This plate joins the four motors of a small quadcopter to its boards and cage. 400 a year, at low cost. Datum: the plate's middle, x right, y forward.

- Motors at x ±42.8, y ±42.8: four M2 screws on a 9 mm circle or three on 8.5 mm, and a 4.2 mm shaft clip. Propellers are 65 mm; keep their air clear.
- Boards on top, centred, at any angle: M2 on 26 mm and 16 mm squares. A battery lies below, so no screw head may stand out there.
- Two upright plates stand on it at |x| 7.5 to 10.5 (9.5 beside the ears), |y| 17.6 to 23.8.
- Four 2 mm thick ears pass up through it at |x| 9.5 to 11.5, |y| 21.1 to 25.9. Locate them sideways and inward.
- 1.5 N lift at each motor. A 20 N knock at an arm's tip is wanted, but ranks below price and airflow.
- Bare motor leads may chafe on it.
- Outline within 115 x 115 mm.

The plate has to be cheap, narrow under the propellers and safe against chafed leads. I rout it from 3 mm phenolic laminate, which insulates.

Arms are 4.5 mm wide. Lift gives 1.5 x 34 / 6.6 = 8 MPa at the root. A 20 N knock gives about 142 MPa, more than the roughly 100 MPa I count on, so that wish is missed in favour of airflow.

The board squares are turned 45°. Otherwise the 26 mm holes would land on the arms, with 4.5 mm countersinks as wide as the arms themselves. The countersinks keep the heads flush below.

Each motor pad has a 4.6 mm centre hole, three round holes and two curved slots that serve both screw circles.

Four horns carry the feet. Each is forked 2.1 mm wide, leaving the ear 0.05 mm a side. A relief across the fork's root gives the ear's edge a flat to meet. The board holes are cut from below, everything else from above.

The model, in build123d:

```python
"""Base plate. Underside on z = 0, about the middle of the X."""

import math
from build123d import *

BASE_T = 3
CAMERA_T = 3
BATTERY_T = 2
EDGE = 0.3  # chamfer of the routed edges
M2_HOLE = 2.2  # close clearance for M2
MOTOR_DIAGONAL = 121
MOTOR_R = MOTOR_DIAGONAL / 2
ARM_ANGLE = 45
ARM_W = 4.5
SHAFT_HOLE = 4.6  # clears the clip under the motor's shaft
FOUR_SCREW_PCD = 9  # 1103 motor, 4 x M2 on a 9 mm circle
THREE_SCREW_PCD = 8.5  # 1103 motor, 3 x M2 on an 8.5 mm circle
KIDNEY_R = 2  # curve of the slot that joins a hole of each pattern
NECK_R = 10
HEEL_AT, HEEL_R = (-2.2, 2.9), 3.7
NOTCH_R = 2
SHOULDER_R = 2.9  # about the outer motor screws
FLANK_R = 20
TIP_U, TIP_R = 11, 1.5
BIG_BOARD = 26  # whoop flight controller, M2 on 26 x 26, set as a diamond
SMALL_BOARD = 16  # 16 x 16 stack, M2, set as a diamond
BIG_R, SMALL_R = BIG_BOARD / math.sqrt(2), SMALL_BOARD / math.sqrt(2)
BIG_BOSS_R, SMALL_BOSS_R = 3, 2.5
BAR_W = 4
WEB_W = 2
CORNER_R = 1
ARMPIT_R = 4
WEB_BLEND_R = 3
HORN_W, HORN_END = 6, 24.2
HORN_ROOT_R, HORN_END_R = 2, 1.2
FORK_PLAY = 0.05  # a side and at the root, on the measured sheet of the ears
FORK_LEAD_R = 0.4
FORK_RELIEF_L, FORK_RELIEF_W = 2.7, 1.5  # across the fork's root, so that the ear's edge meets a flat
COUNTERSINK_D = 4.5  # ISO 10642 M2 board screws lie flush below, clear of battery and strap
SPACER_L = 15
SCREW_Y = 23.5
EAR_SEAT = 1  # the upright plates' outer faces are recessed so deep to seat the ears
EAR_R = 2.4
APEX = ARM_W / math.sqrt(2)  # where the edges of two arms meet
CAGE_X = SPACER_L / 2
BATTERY_X = CAGE_X + CAMERA_T - EAR_SEAT
EAR_Y = SCREW_Y - EAR_R


def polar(radius, angle):
    return Vector(radius, 0).rotate(Axis.Z, angle)


def toward(start, goal, distance):
    return start + (goal - start).normalized() * distance


def blend_centre(a, ra, b, rb, radius):
    """Centre of the hollow arc that touches two circles, to the left of the way from a to b."""
    span, to_a, to_b = (b - a).length, ra + radius, rb + radius
    angle = math.degrees(math.acos((to_a**2 + span**2 - to_b**2) / (2 * to_a * span)))
    return a + (b - a).normalized().rotate(Axis.Z, angle) * to_a


def corners(sketch, x, y):
    """The corner of a sketch at about (x, y), and its mirror images in both axes."""
    near = min(sketch.vertices(), key=lambda v: math.hypot(v.X - x, v.Y - y))
    return [v for v in sketch.vertices() if math.hypot(abs(v.X) - abs(near.X), abs(v.Y) - abs(near.Y)) < 1e-3]


MOTOR_HOLES = [polar(FOUR_SCREW_PCD / 2, 45), polar(THREE_SCREW_PCD / 2, 0), polar(FOUR_SCREW_PCD / 2, -45)]
KIDNEY_ENDS = [polar(FOUR_SCREW_PCD / 2, 135), polar(THREE_SCREW_PCD / 2, 120)]
BOARD_HOLES = [polar(r, angle) for r in (BIG_R, SMALL_R) for angle in range(0, 360, 90)]


def arm_sketch():
    """One arm with its leaf-shaped pad, about the motor's axis."""
    heel, shoulder, tip = Vector(HEEL_AT), MOTOR_HOLES[0], Vector(TIP_U, 0)
    neck_v = ARM_W / 2 + NECK_R
    neck = Vector(heel.X - math.sqrt((HEEL_R + NECK_R) ** 2 - (neck_v - heel.Y) ** 2), neck_v)
    notch = blend_centre(heel, HEEL_R, shoulder, SHOULDER_R, NOTCH_R)
    flank = blend_centre(shoulder, SHOULDER_R, tip, TIP_R, FLANK_R)
    with BuildSketch() as arm:
        with BuildLine():
            edge = Polyline((-MOTOR_R, 0), (-MOTOR_R, ARM_W / 2), (neck.X, ARM_W / 2))
            edge = RadiusArc(edge @ 1, toward(heel, neck, HEEL_R), -NECK_R)
            edge = RadiusArc(edge @ 1, toward(heel, notch, HEEL_R), HEEL_R)
            edge = RadiusArc(edge @ 1, toward(shoulder, notch, SHOULDER_R), -NOTCH_R)
            edge = RadiusArc(edge @ 1, toward(shoulder, flank, SHOULDER_R), SHOULDER_R)
            edge = RadiusArc(edge @ 1, toward(tip, flank, TIP_R), -FLANK_R)
            RadiusArc(edge @ 1, (TIP_U + TIP_R, 0), TIP_R)
            mirror(about=Plane.XZ)
        make_face()
    return arm.sketch


def kidney_sketch():
    """The two slots of a pad; each joins a hole of the four-screw pattern to one of the three-screw pattern."""
    with BuildSketch() as slots:
        with BuildLine(mode=Mode.PRIVATE):
            path = RadiusArc(*KIDNEY_ENDS, KIDNEY_R)
        SlotArc(path.edge(), M2_HOLE)
        mirror(about=Plane.XZ)
    return slots.sketch


def end_window():
    """The front window, with the tab for the inner board hole."""
    bar = BIG_R - BAR_W
    with BuildSketch() as window:
        Polygon((0, APEX), (bar - APEX, bar), (APEX - bar, bar), align=None)
        with Locations((0, SMALL_R + BAR_W / 2)):
            SlotCenterToCenter(BAR_W, 2 * SMALL_BOSS_R, rotation=90, mode=Mode.SUBTRACT)
        for x, y in ((0, APEX), (bar - APEX, bar), (SMALL_BOSS_R, bar)):
            fillet(corners(window, x, y), CORNER_R)
    return window.sketch


def side_window():
    """The heart-shaped right window, whose lobes lie either side of the inner board hole."""
    web, boss = BIG_R - WEB_W * math.sqrt(2), Vector(SMALL_R, 0)
    side = ((web + APEX) / 2, (web - APEX) / 2)
    reach, off_web = SMALL_BOSS_R + CORNER_R, (BIG_BOARD - SMALL_BOARD) / 2 - WEB_W - CORNER_R
    lobe = boss + polar(reach, ARM_ANGLE + math.degrees(math.acos(off_web / reach)))
    with BuildSketch() as window:
        with BuildLine():
            edge = Polyline((APEX, 0), side, lobe + polar(CORNER_R, ARM_ANGLE))
            edge = RadiusArc(edge @ 1, toward(boss, lobe, SMALL_BOSS_R), CORNER_R)
            RadiusArc(edge @ 1, (SMALL_R - SMALL_BOSS_R, 0), -SMALL_BOSS_R)
            mirror(about=Plane.XZ)
        make_face()
        fillet(corners(window, APEX, 0) + corners(window, *side), CORNER_R)
    return window.sketch


def base_sketch():
    """Outline of the base, with its windows."""
    horn_x, fork_w = CAGE_X + HORN_W, BATTERY_T + 2 * FORK_PLAY
    fork_x, horn_root = BATTERY_X + BATTERY_T / 2, BIG_R - BAR_W
    arm, windows = arm_sketch(), [end_window(), side_window()]
    with BuildSketch() as base:
        with PolarLocations(MOTOR_R, 4, ARM_ANGLE):
            add(arm)
        Rectangle(BIG_BOARD, BIG_BOARD, rotation=45)
        Rectangle(2 * CAGE_X, 2 * BIG_R)
        Polygon((0, 0), (horn_root, horn_root), (0, horn_root), align=None)
        with Locations((CAGE_X, horn_root)):
            Rectangle(HORN_W, HORN_END - horn_root, align=Align.MIN)
        with Locations((fork_x, EAR_Y - FORK_PLAY)):
            RectangleRounded(fork_w, HORN_W, CORNER_R, align=(Align.CENTER, Align.MIN), mode=Mode.SUBTRACT)
        mirror(about=Plane.XZ)
        mirror(about=Plane.YZ)
        with PolarLocations(BIG_R, 4):
            Circle(BIG_BOSS_R)
        fillet(corners(base, (BIG_R + APEX) / 2, (BIG_R - APEX) / 2), ARMPIT_R)
        fillet(corners(base, BIG_R - BIG_BOSS_R, BIG_BOSS_R), WEB_BLEND_R)
        fillet(corners(base, horn_x, horn_x + APEX), HORN_ROOT_R)
        fillet(corners(base, horn_x, HORN_END) + corners(base, CAGE_X, HORN_END), HORN_END_R)
        fillet(corners(base, fork_x - fork_w / 2, HORN_END) + corners(base, fork_x + fork_w / 2, HORN_END), FORK_LEAD_R)
        fillet(corners(base, CAGE_X, BIG_R) + corners(base, BIG_BOSS_R, BIG_R), CORNER_R)
        with PolarLocations(0, 2):
            add(windows, mode=Mode.SUBTRACT)
    return base.sketch


FORK_RELIEFS = [(i * (BATTERY_X + (BATTERY_T - EDGE) / 2), j * (EAR_Y - FORK_PLAY + FORK_RELIEF_W / 2)) for j in (1, -1) for i in (1, -1)]

outline, kidneys = base_sketch(), kidney_sketch()
with BuildPart() as plate:
    extrude(outline, amount=BASE_T)
    chamfer(plate.faces().sort_by(Axis.Z)[-1].edges(), EDGE)
    with BuildSketch():
        with PolarLocations(MOTOR_R, 4, ARM_ANGLE):
            Circle(SHAFT_HOLE / 2)
            add(kidneys)
            with Locations(*MOTOR_HOLES):
                Circle(M2_HOLE / 2)
        with Locations(*FORK_RELIEFS):
            SlotOverall(FORK_RELIEF_L, FORK_RELIEF_W)
    extrude(amount=BASE_T, mode=Mode.SUBTRACT)
    with Locations(-Plane.XY):
        with Locations(*BOARD_HOLES):
            CounterSinkHole(M2_HOLE / 2, COUNTERSINK_D / 2, counter_sink_angle=90)

result = plate.part
```
